Each blade of a folding drone propeller swings on a pin between two aluminium bars and pulls on it with 800 N at full speed. Measured up from the underside of the lower bar, that bar fills 0 to 4 mm, the blade's root with a thin washer on each side 4 to 11, and the upper bar 11 to 14. Both bars have 5.00 mm holes and the root a 5.2 mm one. The pin must stay fast in the lower bar, while the upper bar lifts off for changing blades; an M3 x 5 screw with a 7 mm head holds it down without squeezing the washers. The motor's top turns with the pin, 3.5 mm below the lower bar. The drone works outdoors. Yearly need: 1,440.

The pin works in double shear, so it needs one tight fit, one close fit and no outside thread where it is sheared. I turn it from 303 stainless steel with both fits in one chucking, so that they are in line.

The lowest 3.7 mm are 5.03 mm across and press into the lower bar, up to a head 7 mm wide and 1 mm thick. The head leaves 2.5 mm above the motor. Above that the pin is 4.96 mm, which slides in the upper bar and in the blade.

It ends at 14 mm, flush with the upper bar. The screw seats on the pin's end, so the washers keep their set height however hard it is tightened.

The M3 thread is 6.5 mm deep and its drilling stops at 6 mm, above the lower shear plane. At the upper plane 12.3 mm² remain: 400 / 12.3 = 33 MPa. Bending is about 800 x 7 / 4 / 10.4 = 135 MPa.

The part in OpenSCAD (millimetres):

```openscad
// Blade pin.

$fn = 96;

LOWER_BAR_T = 4;
UPPER_BAR_T = 3;
ROOT_T = 6;
SHIM_T = 0.5;
BLADE_PIN_D = 5;
BLADE_PIN_PRESS = 0.03;
BLADE_PIN_PLAY = 0.04;
BLADE_PIN_HEAD = [7, 1];  // diameter, thickness
BLADE_PIN_THREAD = 6.5;

BLADE_PIN_L = LOWER_BAR_T + ROOT_T + 2 * SHIM_T + UPPER_BAR_T;
PIN_RUNS = (BLADE_PIN_D - BLADE_PIN_PLAY) / 2;
PIN_SEATS = (BLADE_PIN_D + BLADE_PIN_PRESS) / 2;
BLADE_PIN_OUTSIDE = [
    [PIN_RUNS - 0.3, BLADE_PIN_L],
    [PIN_RUNS, BLADE_PIN_L - 0.3],
    [PIN_RUNS, LOWER_BAR_T],
    [PIN_SEATS, LOWER_BAR_T - 0.3],
    [PIN_SEATS, 0],
    [BLADE_PIN_HEAD[0] / 2, 0],
    [BLADE_PIN_HEAD[0] / 2, -BLADE_PIN_HEAD[1]]
];

eps = 0.01;

// A bore going down from the top of the pin.
module bore(r, depth) {
    translate([0, 0, BLADE_PIN_L - depth])
        cylinder(r = r, h = depth + eps);
}

module blade_pin() {
    difference() {
        rotate_extrude()
            polygon(concat(
                [[0, BLADE_PIN_L]],
                BLADE_PIN_OUTSIDE,
                [[0, -BLADE_PIN_HEAD[1]]]
            ));
        bore(1.5, BLADE_PIN_THREAD);
        bore(1.25, BLADE_PIN_THREAD + 1.5);
    }
}

blade_pin();
```
